- Head of a cyclone in a compressed air dryer. It spins 75 CFM of wet air at 6.9 bar so that water is thrown to the wall, and leads the air out above.
- Datum: the joint face with the bowl, on the vertical axis; x right, y back, z up.
- Bowl, from below: M90 × 2 male thread at z 3 to 13; O-ring at z 21.5 in an 86 mm bore. If it is unscrewed under pressure, the ring must vent while most of the thread still holds.
- Vortex tube, from below: M32 × 1.5, 36 mm shoulder at z 68.
- Two 1 NPT male pipe fittings, both from the left at x −68: inlet at y −30, z 43; outlet at y 20, z 94.
- A U-bolt for 102 mm tube clamps it at z 9.
- Room: 142 mm above the datum, 59 mm in front of the axis.
- 14 bar, condensate, up to 80 °C if a fan fails.
- 1200 a year.

The inside decides the process. A 52 mm wide outlet room lies above a narrow throat, so no solid core could be drawn out. I cast A356 in a gravity die round a sand core; 1200 a year does not repay a pressure die. Seats, threads and ports are machined, and the head is coated last against condensate.

- The 25 mm inlet way runs 30 mm off the axis. Its outer edge comes within 0.5 mm of the 86 mm bore, so the air enters along the wall.
- The wall round that bore is 8 mm: 1.4 × 43 / 8 = 7.5 MPa.
- The bowl pulls with 1.4 × π × 43² = 8.1 kN. The thinnest ring, 5.5 mm at the thread relief, has 1670 mm² and sees 4.9 MPa.
- Relief and lead-in cone end at z 18.6. The O-ring therefore leaves its bore after 3 to 4 mm of unscrewing, with at least 7 mm of full thread still engaged.
- The port bosses are 47 mm at the face, which leaves 6.8 mm round the thread, and taper 2° to leave the die.

The part in CadQuery (millimetres):

```python
"""Cyclone head. Air enters along the wall, spins round the vortex tube and leaves through it; both ports are 1 NPT."""

import math
import cadquery as cq

NPT_1 = 33.4
NPT_LEAD = 1
NPT_1_DRILL, NPT_1_TAP = 29, 27.4  # the tap drill, and how far the taper tap enters to come to gauge
EDGE_BREAK = 0.5
CYCLONE_OFFSET = 30
CYCLONE_OUT_OFFSET = 20
CYCLONE_D, CYCLONE_BORE, CYCLONE_ROOF, CYCLONE_FACE = 102, 86, 68, 68
CYCLONE_IN, CYCLONE_OUT, CYCLONE_WAY, CYCLONE_BOSS = 43, 94, 25, 47
CYCLONE_PORTS = [(-CYCLONE_FACE, -CYCLONE_OFFSET, CYCLONE_IN), (-CYCLONE_FACE, CYCLONE_OUT_OFFSET, CYCLONE_OUT)]
DOME_D, DOME_TOP, THROAT_D, THROAT_LENGTH = 66, 127, 27, 11
PORT_CORE = (NPT_1_DRILL, 32)
CAST_WALL = 7
CAST_DRAFT = 2
CAST_FILLET = 3
CAST_BLEND = 2
CAST_LEAN = math.tan(math.radians(CAST_DRAFT))
BOWL_THREAD = 90
BOWL_GRIP = 10
BOWL_RELIEF = (87, 3)
HEAD_RELIEF = (91, 3)
SEAL_LEAD = (0.6, 1.6)
BOWL_SHOULDER = BOWL_RELIEF[1] + BOWL_GRIP
HEAD_THREAD = BOWL_SHOULDER + 1
VORTEX_THREAD = 32
VORTEX_SEAT = 40


def polar(r, degrees):
    return r * math.cos(math.radians(degrees)), r * math.sin(math.radians(degrees))


def cyclone_shell():
    """The outside of the head as cast, parted at x = 0."""
    r, dome, shoulder = CYCLONE_D / 2, DOME_D / 2, CYCLONE_ROOF + CAST_WALL
    boss = CYCLONE_BOSS / 2 + CYCLONE_FACE * CAST_LEAN
    half = (
        cq.Sketch()
        .polygon([(0, 0), (r, 0), (r, shoulder), (dome, shoulder + 2), (dome, DOME_TOP - 1.5),
                  (CAST_FILLET, DOME_TOP), (0, DOME_TOP), (0, 0)])
        .vertices(cq.selectors.BoxSelector((CAST_FILLET + 1, 1, -1), (r + 1, DOME_TOP, 1)))
        .fillet(CAST_FILLET)
    )
    part = cq.Workplane("XZ").placeSketch(half).revolve(360, (0, 0, 0), (0, 1, 0))
    foot = polar(boss, 90 + CAST_DRAFT)
    for _, y, z in CYCLONE_PORTS:
        part = part.union(
            cq.Workplane(cq.Plane((0, y, z), (1, 0, 0), (0, 1, 0)))
            .moveTo(boss, 0)
            .lineTo(-CYCLONE_FACE, 0)
            .lineTo(-CYCLONE_FACE, foot[1] - (CYCLONE_FACE + foot[0]) * CAST_LEAN)
            .lineTo(*foot)
            .threePointArc(polar(boss, 45), (boss, 0))
            .close()
            .revolve(360, (0, 0, 0), (1, 0, 0))
        )
    return part.edges("%BSPLINE").fillet(CAST_BLEND)


def cyclone_room():
    """What the sand core forms: swirl chamber, throat, the room under the dome and the ways to both ports."""
    r, dome, throat = CYCLONE_BORE / 2, DOME_D / 2 - CAST_WALL, CYCLONE_ROOF + THROAT_LENGTH
    half = (
        cq.Sketch()
        .polygon([(0, 0), (r, 0), (r, CYCLONE_ROOF - 3), (THROAT_D / 2, CYCLONE_ROOF - 1), (THROAT_D / 2, throat - 1),
                  (dome, throat), (dome, DOME_TOP - CAST_WALL), (0, DOME_TOP - CAST_WALL), (0, 0)])
        .vertices(cq.selectors.BoxSelector((THROAT_D / 2 + 1, 1, -1), (r + 1, DOME_TOP, 1)))
        .fillet(CAST_FILLET)
    )
    ways = (
        cq.Workplane("YZ")
        .pushPoints([(y, z) for _, y, z in CYCLONE_PORTS])
        .circle(CYCLONE_WAY / 2)
        .extrude(-CYCLONE_FACE)
    )
    return cq.Workplane("XZ").placeSketch(half).revolve(360, (0, 0, 0), (0, 1, 0)).union(ways)


part = cyclone_shell().cut(cyclone_room())

# thread and relief for the bowl, and the lead-in for its O-ring
seal = HEAD_THREAD + HEAD_RELIEF[1]
bowl = (
    cq.Workplane("XZ")
    .polyline([
        (0, 0),
        (BOWL_THREAD / 2 + EDGE_BREAK, 0),
        (BOWL_THREAD / 2, EDGE_BREAK),
        (BOWL_THREAD / 2, HEAD_THREAD),
        (HEAD_RELIEF[0] / 2, HEAD_THREAD),
        (HEAD_RELIEF[0] / 2, seal),
        (CYCLONE_BORE / 2 + SEAL_LEAD[0], seal),
        (CYCLONE_BORE / 2, seal + SEAL_LEAD[1]),
        (0, seal + SEAL_LEAD[1]),
    ])
    .close()
    .revolve(360, (0, 0, 0), (0, 1, 0))
)
part = part.cut(bowl)

# seat and thread for the vortex tube
vortex = (
    cq.Workplane("XY")
    .circle(VORTEX_SEAT / 2)
    .extrude(CYCLONE_ROOF)
    .union(cq.Workplane("XY", origin=(0, 0, CYCLONE_ROOF)).circle(VORTEX_THREAD / 2).extrude(THROAT_LENGTH + 1))
)
part = part.cut(vortex)

for port in CYCLONE_PORTS:
    part = part.cut(
        cq.Workplane("XY", origin=port)
        .polyline([
            (0, 0),
            (0, NPT_1 / 2 + NPT_LEAD),
            (NPT_LEAD, NPT_1 / 2),
            (NPT_1_TAP, NPT_1 / 2),
            (NPT_1_TAP, PORT_CORE[0] / 2),
            (PORT_CORE[1], PORT_CORE[0] / 2),
            (PORT_CORE[1], 0),
        ])
        .close()
        .revolve(360, (0, 0, 0), (1, 0, 0))
    )

result = part
```
